- One of two fixed uprights on which a conveyor's body is set higher or lower by 150 mm.
- Datum: middle of the foot's top face; y along the foot, z up.
- Foot: 4 mm wall with 9 mm holes at y = ±14 mm, for M8 × 25 screws from below.
- Moving sleeve: 73 × 24.8 mm inside, long side along y, with a 32 mm mouth in one broad face. Its lower end travels from z = 25 to 175 mm.
- Clamp: a T-nut 42 mm long, 13.5 mm wide and 6.4 mm thick, with a 7.8 mm neck, runs in the post's +y edge. Two M8 screws pull it outward with 4 kN each. Its upper end must stop at z = 225 mm.
- A plug in the sleeve must land on the post at z = 237 mm.
- Load: 600 N down, 125 N m tipping along y.
- Oil and splashes; 200 a year.

The post needs the same slots and screw holes along its whole length, so it is an aluminium extrusion, sawn to 237 mm. That length makes its top the lower stop.

- **Fit:** 72 × 24 mm leaves 1 and 0.8 mm in the sleeve for the tolerances of both profiles. A 30 mm rib stands in the sleeve's mouth and carries a further slot.
- **Edge slots:** 15 mm wide inside, just enough for the T-nut, which leaves 4.5 mm walls. The lips are 4.5 mm thick: 8 kN / (2 × 42 × 4.5) = 21 MPa of shear.
- **Foot screws:** two 6.8 mm cores are extruded in and tapped M8, 26 mm deep. Tipping pulls the far screw with at most 125 N m / 50 mm = 2.5 kN, on 21 mm of thread.
- **Upper stop:** an M4 thread in each edge slot, at 228.5 mm, takes a screw whose 7 mm head meets the nut. With one in both edges, the post fits either way round.

It is anodised against wear and damp.

The model, in FreeCAD:

```python
"""Post."""

import FreeCAD as App
import Part
from FreeCAD import Vector

SLOT8 = (8.2, 4.5, 12.25, 20, 9)  # slot I8
SLOT6 = (6.2, 3, 9.75, 16.3, 7)  # slot I6
EDGE_SLOT = (*SLOT8[:3], 15, SLOT8[4])  # in the posts' edges: just wide enough for the clamp nut, so that its walls are 4.5 thick
CORE = {4: 3.3, 5: 4.2, 6: 5, 8: 6.8, 10: 8.5, 20: 18.5}  # tapping drills
DIE_R = 1  # small corners of the extrusions
CASTOR_H = 110
FOOT_W = 30
FOOT_H = 60
BASE_TOP = CASTOR_H + FOOT_H
POST_W, POST_T, POST_RIB, POST_R = 72, 24, 30, 1.5
POST_CHAMBER, POST_CELL, POST_CELL_AT = (0.5, 9, -7.5, 7.5), (3.6, 7), (7.6, 18.5)
POST_CORE_Y, POST_THREAD, STOP_THREAD = 14, 26, 8  # the post screws' heads bear on the flat in the middle of the foot tube
SLEEVE_L = 234
SLEEVE_Z = 213
LOWER, RAISE = 18, 132  # travel of the height setting: at its lowest 25 stay free for fingers under the sleeves
TENON_L = 22
CLAMP_Z, CLAMP_PITCH = 16, 26  # clamp screws above the sleeve's lower end
CLAMP_ZS = (CLAMP_Z, CLAMP_Z + CLAMP_PITCH)
SLEEVE_TOP = SLEEVE_Z + SLEEVE_L
POST_L = SLEEVE_TOP - TENON_L - LOWER - BASE_TOP
SIDES = (1, -1)  # signs of what stands on both sides of the middle, along x or y


def bar(x0, x1, y0, y1, radius):
    """A bar as long as the post between two pairs of coordinates, with rounded long edges."""
    box = Part.makeBox(x1 - x0, y1 - y0, POST_L, Vector(x0, y0, 0))
    return box.makeFillet(radius, [e for e in box.Edges if e.BoundBox.ZLength > POST_L / 2])


def t_slot(slot, point, angle):
    """A profile slot as long as the post, with its mouth at point and its floor toward +y, turned by angle."""
    mouth, lip, floor, wide, flat = slot
    half = [(mouth / 2, 0), (mouth / 2, lip), (wide / 2, lip), (wide / 2, floor - (wide - flat) / 2), (flat / 2, floor)]
    points = [Vector(x, y, 0) for x, y in half + [(-x, y) for x, y in reversed(half)]]
    solid = Part.Face(Part.makePolygon(points + points[:1])).extrude(Vector(0, 0, POST_L))
    return solid.rotated(Vector(0, 0, 0), Vector(0, 0, 1), angle).translated(point)


CAP_HEAD = {4: (7, 3), 6: (10, 5), 8: (13, 6)}  # ISO 4762: head, key
SLOT_NUT = {SLOT8: (22, 8, 13.5, 6.4, 4, 7.8, 1.2, 3.5, 1.3), SLOT6: (17, 6, 10.6, 5, 3.2, 5.9, 0.9, 3, 1.2)}
STOP_SCREW_Z = SLEEVE_Z + CLAMP_ZS[1] + SLOT_NUT[SLOT8][1] + RAISE + CAP_HEAD[4][0] / 2


def post_profile():
    body = bar(-POST_T / 2, POST_T / 2, -POST_W / 2, POST_W / 2, POST_R)
    rib = bar(-FOOT_W / 2, 0, -POST_RIB / 2, POST_RIB / 2, DIE_R)
    cuts = [
        t_slot(SLOT8, Vector(-FOOT_W / 2, 0, 0), -90),
        t_slot(EDGE_SLOT, Vector(0, -POST_W / 2, 0), 0),
        t_slot(EDGE_SLOT, Vector(0, POST_W / 2, 0), 180),
        bar(*POST_CHAMBER, POST_R),
    ]
    for e in SIDES:
        cuts.append(Part.makeCylinder(CORE[8] / 2, POST_L, Vector(0, e * POST_CORE_Y, 0)))
    w, h = POST_CELL
    for a in SIDES:
        for b in SIDES:
            x, y = a * POST_CELL_AT[0], b * POST_CELL_AT[1]
            cuts.append(bar(x - w / 2, x + w / 2, y - h / 2, y + h / 2, POST_R))
    return body.fuse(rib).removeSplitter().cut(cuts)


def make_post():
    threads = []
    for e in SIDES:
        threads.append(Part.makeCylinder(4, POST_THREAD, Vector(0, e * POST_CORE_Y, 0)))  # M8
        floor = Vector(0, e * (POST_W / 2 - SLOT8[2]), STOP_SCREW_Z - BASE_TOP)
        threads.append(Part.makeCylinder(2, STOP_THREAD, floor, Vector(0, -e, 0)))  # for the stop screw, either way round
    return post_profile().cut(threads).removeSplitter()


result = make_post()
Part.show(result)
```
